Compressed air releases the tool of a milling spindle through two pistons in line, which move 7.5 mm forward. This part, needed 300 times a year, houses both. Distances run rearward from its front face, with the pistons at rest.

- Front: a base 100 mm across, with a 79.9 mm spigot 6 mm long.
- Rear: a cap 102 mm across seats at 83 mm; its 79.9 mm spigot reaches forward to 71.5 mm.
- Pistons for 80 mm bores: at 13.5 to 29.5 mm and 55.5 to 71.5 mm. A 31.8 mm hub joins them from 31 mm rearward.
- Air at up to 6 bar acts behind each piston. The space ahead of the rear one stays unpressurised and breathes through an M5 filter plug, 4 mm long.
- Six return springs, 16 mm across on a 28.5 mm radius, push the rear piston back with up to 76 N each. They need 14 mm at full stroke.
- Nine M5 screws pass lengthwise on a 44.5 mm radius.
- Cable plugs alongside limit the diameter to 104 mm.

The air behind the front piston needs a fixed wall to push from, sealed round a moving hub. I turn body and wall as one piece of 6061 and anodise it, boring 80 mm from both ends; a separate wall would need its own seal and fixing.

- **Partition:** from 31 to 47.5 mm. The advanced rear piston stops at 48 mm, so 0.5 mm stays free. A groove in its 32 mm bore holds a 2 mm O-ring against the hub.
- **Spring pockets:** 13.5 mm deep, which leaves the springs their 14 mm. Without them, a wall this thick would make the cylinder 13.5 mm longer. The pocket floors are 3 mm thick.
- **Outer wall:** 10 mm, to take the screws. Through a 5.5 mm screw hole 4.5 mm of metal remains, stressed to 0.6 × 40 / 4.5 = 5.3 MPa.
- **Vent:** a 2 mm hole at 49 mm, just behind the partition, where the piston's seal never crosses it.
- **Ends:** 0.8 mm chamfers let the O-rings in. The outside widens from 100 to 102 mm to meet the cap.

CAD program (build123d, mm):

```python
"""Cylinder."""

from collections import namedtuple
from build123d import *

EDGE = 0.4  # chamfer on turned edges
UP = (Align.CENTER, Align.CENTER, Align.MIN)
DOWN = (Align.CENTER, Align.CENTER, Align.MAX)
Turned = namedtuple("Turned", "outside inside grooves recesses", defaults=((), ()))
Thread = namedtuple("Thread", "d pitch")
Screw = namedtuple("Screw", "d length head key hole counterbore")


def steps(*rows, bore=False):
    """Contour from rows of (diameter, end[, front chamfer, rear chamfer]), with its proud corners chamfered."""
    way, start, points = -1 if bore else 1, 0, []
    beside = [-1000 * way, *(row[0] for row in rows), -1000 * way]
    for k, (d, end, *chamfers) in enumerate(rows):
        front, rear = (max(0, min(c, way * (d - other) / 2)) for c, other in zip(chamfers or (EDGE, EDGE), beside[k::2]))
        points += [(d - 2 * way * front, start), (d, start + front), (d, end - rear), (d - 2 * way * rear, end)]
        start = end
    return list(dict.fromkeys((round(d, 3), round(z, 3)) for d, z in points))


def bores(*rows):
    return steps(*rows, bore=True)


def around(count, start=0):
    return [start + k * 360 / count for k in range(count)]


CYLINDER_Z = 317
FLARE_Z = 377
CAP_Z = 400
HOUSING_D = 100
CAP_D = 102
M5 = Thread(5, 0.8)
TIE_SCREW, UNIT_SCREW = (Screw(5, length, 8.5, 4, 5.5, 9) for length in (100, 120))  # one shuts the release unit, the other mounts it
BOLT_R = 44.5
TIE_ANGLES = around(6, 30)
UNIT_ANGLES = around(3, 60)
VENT_ANGLE = 195
VENT_D = 2
FILTER_DRILLED = 7.5
DRAW_STROKE = 6.5
CLEARANCE = 1
BORE_D = 80
PISTON_T = 16
PISTON_HUB_D = 32
BOSS_L = 1.5
PARTITION_T = 16.5
BASE_SPIGOT = 6
STROKE = DRAW_STROKE + CLEARANCE
HOME_R = 28.5
HOME_ANGLES = around(6)
HOME_POCKET_D = 16.5
HOME_POCKET_DEPTH = 13.5
PISTON_Z = CYLINDER_Z + BASE_SPIGOT + STROKE
HUB_Z = PISTON_Z + PISTON_T
PARTITION_Z = HUB_Z + BOSS_L
HOME_Z = PARTITION_Z + PARTITION_T - HOME_POCKET_DEPTH
CYLINDER_L = CAP_Z - CYLINDER_Z
HUB_SEAL_Z = 356
VENT_Z = PARTITION_Z + PARTITION_T + 1.5
CYLINDER = Turned([(HOUSING_D - 0.4, 0), (HOUSING_D, 0.2), (HOUSING_D, FLARE_Z - CYLINDER_Z), (CAP_D, FLARE_Z - CYLINDER_Z + 10),
                   (CAP_D, CYLINDER_L - EDGE), (CAP_D - 2 * EDGE, CYLINDER_L)],
                  bores((BORE_D, PARTITION_Z - CYLINDER_Z, 0.8, 0), (PISTON_HUB_D, PARTITION_Z + PARTITION_T - CYLINDER_Z), (BORE_D, CYLINDER_L, 0, 0.8)),
                  recesses=[(PISTON_HUB_D + 3.2, HUB_SEAL_Z - CYLINDER_Z, 2.7)])


def polar(z, angle=0, r=0):
    return Rot(0, 0, angle) * Pos(r, 0, z)


def radial(z, angle, r):
    """A place on the round whose z points outward and whose x points to the rear."""
    return polar(z, angle, r) * Rot(0, 90, 180)


def circle_of(z, angles, r):
    return Locations(*[polar(z, angle, r) for angle in angles])


def section(piece):
    """Sketches the half section of a turned piece."""
    Polygon(*[(d / 2, z) for d, z in piece.outside + piece.inside[::-1]], align=None)
    for grooves, side in ((piece.grooves, Align.MIN), (piece.recesses, Align.MAX)):
        for d, z, width in grooves:
            with Locations((d / 2, z)):
                Rectangle(d / 2, width, align=(side, Align.CENTER), mode=Mode.SUBTRACT)


def turned(piece):
    with BuildPart() as part:
        with BuildSketch(Plane.XZ):
            section(piece)
        revolve(axis=Axis.Z)
    return part.part


def drill(d, depth, align=DOWN):
    Cylinder(d / 2, depth, align=align, mode=Mode.SUBTRACT)


with BuildPart() as cylinder:
    add(turned(CYLINDER))
    with circle_of(CYLINDER_L, TIE_ANGLES + UNIT_ANGLES, BOLT_R):
        drill(TIE_SCREW.hole, CYLINDER_L)
    with circle_of(HOME_Z - CYLINDER_Z, HOME_ANGLES, HOME_R):
        drill(HOME_POCKET_D, HOME_POCKET_DEPTH, UP)
    with Locations(radial(VENT_Z - CYLINDER_Z, VENT_ANGLE, HOUSING_D / 2)):  # vents the idle chamber
        drill(M5.d, FILTER_DRILLED)
        drill(VENT_D, (HOUSING_D - BORE_D) / 2 + 1)

result = cylinder.part
```
